- Carries a hollow rubber tyre on each of a rover's six wheels. Six a year.
- Datum: the tyre's inner side, z = 0; the outer side is at z = 28 mm.
- The tyre is 49.6 mm across. Its beads are 2.0 mm wide and start 1.4 mm in from each side. Free, they measure 36.3 mm across inside at the inner side and 28.1 mm at the outer. They want a stretch of 2.5 %.
- Axle: a cross axle, 4.78 mm across, ribs 1.84 mm, ending at z = 14.9 mm. A gear on the same axle has its face at z = -1.1 mm.
- Load: up to 2.7 N of weight at the tyre's middle, and 0.165 N m if the wheel jams while the motor stalls.
- The tyre is stretched on by hand, and the wheel is pushed onto its axle by hand.
- Hall floor, dry.

The tyre sets the rim: seats of 37.2 and 28.8 mm, each between a flange 0.6 mm high and a low keeper of 0.5 mm. These are low enough to stretch a bead over, and they stop it from creeping sideways.

The axle ends near the tyre's middle, so a flat web 1.4 mm thick meets the boss short of that, at z = 9 to 10.4 mm, stiffened by six ribs. The rim wall is about 1.2 mm. The boss runs from z = -0.9 mm, close to the gear, to 10.9 mm. The last 4 mm of the axle are left for one of the kit's half bushes, 7.4 mm across and 3.9 mm long, which keeps the wheel on. The ribs start 4.2 mm from the axis, clear of it.

The bore itself doesn't grip. It would have to be only 0.06 mm under the axle, and sintering can miss a size by about 0.2 mm: the wheel might slide off, or not go on by hand. So the bore is 0.26 mm wider than the axle, 5.04 mm across and 2.10 mm in its slots, and still has 0.06 mm of play when it comes out 0.2 mm narrow. At 0.165 N m each of the four ribs presses with about 20 N near its tip. Even on a strip only 0.2 mm wide and 11.2 mm long that is 9 MPa, where sintered PA12 bears about 45 MPa.

PA12 is tough enough for thin rims and repeated fitting. The hub is sintered with its axis upright. Six 4.9 mm holes ring the boss.

The half bush is bought, and moulded to grip this axle. The wheel is pushed up to the gear, and the bush after it by a fingertip. Boss and bush take 15.7 of the 16 mm between the gear and the axle's end, so a boss that comes out 0.2 mm long still fits. The designer of the rover's wheel assembly is asked to add one half bush to each wheel, six in all.

The price is some slack. When the drive reverses, the wheel lags by about 7°, or 12° if the slots come out 0.2 mm wide, which is 5 mm at the tread. It may then also rock by up to 1 mm either way there.

CAD program (build123d, mm):

```python
"""Road hub."""

from build123d import *

PITCH = 8.0
GAP = 0.2  # between neighbours
LEAD_IN = 0.3
HOLE_D = 4.9
AXLE_D = 4.78
AXLE_RIB = 1.84
BORE_PLAY = 0.26  # sintering may take 0.2 of it
WEB = 1.4
ROAD = dict(radius=24.8, width=28.0, beads=(18.6, 14.4), wall=2.2, sidewall=(0.3, 0), shoulder=3.2, tread=0.5, grooves=(-6.6, -2.2, 2.2, 6.6), sipes=60)
FLANGE_H, FLANGE_T, FLANGE_IN = 0.6, 1.1, 0.3
BEAD_W = 2.0
HUB_WALL = 1.2
ROAD_BOSS, ROAD_WEB, ROAD_BOSS_TOP = 1.0, 9.0, 10.9  # from the tyre's inner side
HUB_BOSS_D = 7.2
BUSH_D = 7.4  # the half bush that keeps the wheel on, between the boss's top and the axle's end
BASE = (Align.CENTER, Align.CENTER, Align.MIN)


def turned(*points):
    """The solid that an outline of (radius, z) points sweeps about Z."""
    with BuildPart() as part:
        with BuildSketch(Plane.XZ):
            Polygon(*points, align=None)
        revolve(axis=Axis.Z)
    return part.part


def cross_way(*levels):
    """The room for a cross axle along Z, through levels of (z, how much wider each side is than at its narrowest)."""
    flank = [((AXLE_RIB + BORE_PLAY) / 2 + wider, z) for z, wider in levels]
    with BuildPart() as part:
        with BuildSketch(Plane.XZ):
            Polygon(*flank, *[(-x, z) for x, z in reversed(flank)], align=None)
        add(extrude(amount=PITCH / 2, both=True), rotation=(0, 0, 90))
        add(turned((0, levels[0][0]), *[((AXLE_D + BORE_PLAY) / 2 + wider, z) for z, wider in levels], (0, levels[-1][0])), mode=Mode.INTERSECT)
    return part.part


def cross_bore(low, high):
    """A loose cross bore with a lead-in at each face."""
    return cross_way((low, LEAD_IN), (low + LEAD_IN, 0), (high - LEAD_IN, 0), (high, LEAD_IN))


def bead_seat(seat, z):
    """Flange, seat and keeper of one bead, from the wheel's side inward."""
    start, end = FLANGE_IN + FLANGE_T, FLANGE_IN + FLANGE_T + BEAD_W
    return [(seat + FLANGE_H, z(FLANGE_IN)), (seat + FLANGE_H, z(start)), (seat, z(start)), (seat, z(end)), (seat + 0.5, z(end)), (seat + 0.5, z(end + 1)), (seat, z(end + 1.5))]


(big, small), width, web = ROAD["beads"], ROAD["width"], ROAD_WEB + WEB
dish = small - HUB_WALL
rib_start = BUSH_D / 2 + 0.5  # clear of the half bush
with BuildPart() as part:
    add(turned(*bead_seat(big, lambda z: z), (small, web), *reversed(bead_seat(small, lambda z: width - z)), (dish + 0.6, width - FLANGE_IN), (dish, width - 1.5), (dish - 0.2, web),
               (HUB_BOSS_D / 2, web), (HUB_BOSS_D / 2 - 0.1, ROAD_BOSS_TOP), (0, ROAD_BOSS_TOP), (0, -ROAD_BOSS + GAP / 2), (HUB_BOSS_D / 2 - 0.1, -ROAD_BOSS + GAP / 2),
               (HUB_BOSS_D / 2, ROAD_WEB), (dish + 0.4, ROAD_WEB), (big - HUB_WALL - 0.1, 4.4), (big - HUB_WALL, FLANGE_IN)))
    with BuildPart(mode=Mode.PRIVATE) as rib:
        with BuildSketch(Plane.XZ):
            Polygon((rib_start, web), (dish, web), (dish, web + 2.8), (rib_start, web + 2), align=None)
        extrude(amount=HUB_WALL / 2, both=True)
    with PolarLocations(0, 6, 30):
        add(rib.part)
    with Locations((0, 0, web)), PolarLocations(PITCH + 0.4, 6):
        Cylinder(HUB_BOSS_D / 2, 2, align=BASE)
        Cylinder(HOLE_D / 2, PITCH, mode=Mode.SUBTRACT)
    add(cross_bore(-ROAD_BOSS + GAP / 2, ROAD_BOSS_TOP), mode=Mode.SUBTRACT)

result = part.part
```
